- Holds a depth camera level and facing straight ahead, at the top of a robot's mast.
- Datum: middle of the mast's top face, which is 40 x 40; y to the rear, z up.
- The mast has M6 threads at x ±15, y −15.
- Camera: 90 wide, 25 high, 25 deep, 72 g. Its flat back belongs at y 3 and its middle at z 31. Two M3 threads in the back are 45 apart.
- In front, the inside of the column's cover is at y −24.5. Behind, the neck tube's face is at y 20; the tube is 32 wide, with its middle at x 0.
- The camera goes on after this part; its screws are driven from behind.
- The load is the camera's weight and jolts from sills. Its aim must not shift.
- Indoors, enclosed.
- 50 a year.

A level thread face and an upright camera back, 31 mm higher, call for an angle. I cut it by laser from 2 mm steel, bend it once and plate it with zinc.

The foot lies on the mast from y −23 back to the bend, which leaves 1.5 mm to the cover in front. Its two 6.6 mm holes take M6 screws. Their heads end 5.3 mm above the mast, well under the camera's lower edge at 18.5, so the camera can go on afterwards.

The upright's front face is at y 3, where the camera's back belongs, and it reaches to z 41. Two 3.4 mm holes, 45 apart, lie at z 31. Behind it 15 mm remain to the neck for the screw heads. The driver passes beside the neck, whose flank is 6.5 mm inside the holes' middles.

The angle is 61 mm wide, 8 mm past each camera hole. The camera's 0.7 N, some 12 mm ahead of the upright, hardly loads it; two screws on each leg keep it from turning.

CAD program (build123d, mm):

```python
"""Camera bracket. The origin is on the floor under the robot: the middle of the mast's top face lies at y -15, z 835."""

from build123d import *

SIDES = (1, -1)
UP = Vector(0, 0, 1)
REAR = Vector(0, 1, 0)
CLEAR = {2.5: 2.9, 3: 3.4, 4: 4.5, 5: 5.5, 6: 6.6}  # clearance holes, ISO 273
SPINE_Y = -15
SPINE_TOP = 835
SPINE_PORTS = 30
BRACKET_T = 2
CAMERA_Z = 866
CAMERA_HOLES = 45
CAMERA_BACK = -12
CAMERA_LINE = [(-38, SPINE_TOP + 1), (CAMERA_BACK + 1, SPINE_TOP + 1), (CAMERA_BACK + 1, 876)]


def rod(at, way, d, length):
    return Solid.make_cylinder(d / 2, length, Plane(at, z_dir=way))


def folded(line, thickness, plane):
    """The section of a sheet bent along this middle line, with an inside radius of one thickness."""
    with BuildSketch(plane) as section:
        with BuildLine():
            FilletPolyline(*line, radius=1.5 * thickness)
        trace(line_width=thickness)
    return section.sketch


with BuildPart() as bracket:
    extrude(folded(CAMERA_LINE, BRACKET_T, Plane.YZ), amount=CAMERA_HOLES / 2 + 8, both=True)
    for side in SIDES:
        add(rod((side * SPINE_PORTS / 2, SPINE_Y - SPINE_PORTS / 2, SPINE_TOP), UP, CLEAR[6], BRACKET_T), mode=Mode.SUBTRACT)
        add(rod((side * CAMERA_HOLES / 2, CAMERA_BACK, CAMERA_Z), REAR, CLEAR[3], BRACKET_T), mode=Mode.SUBTRACT)

result = bracket.part
```
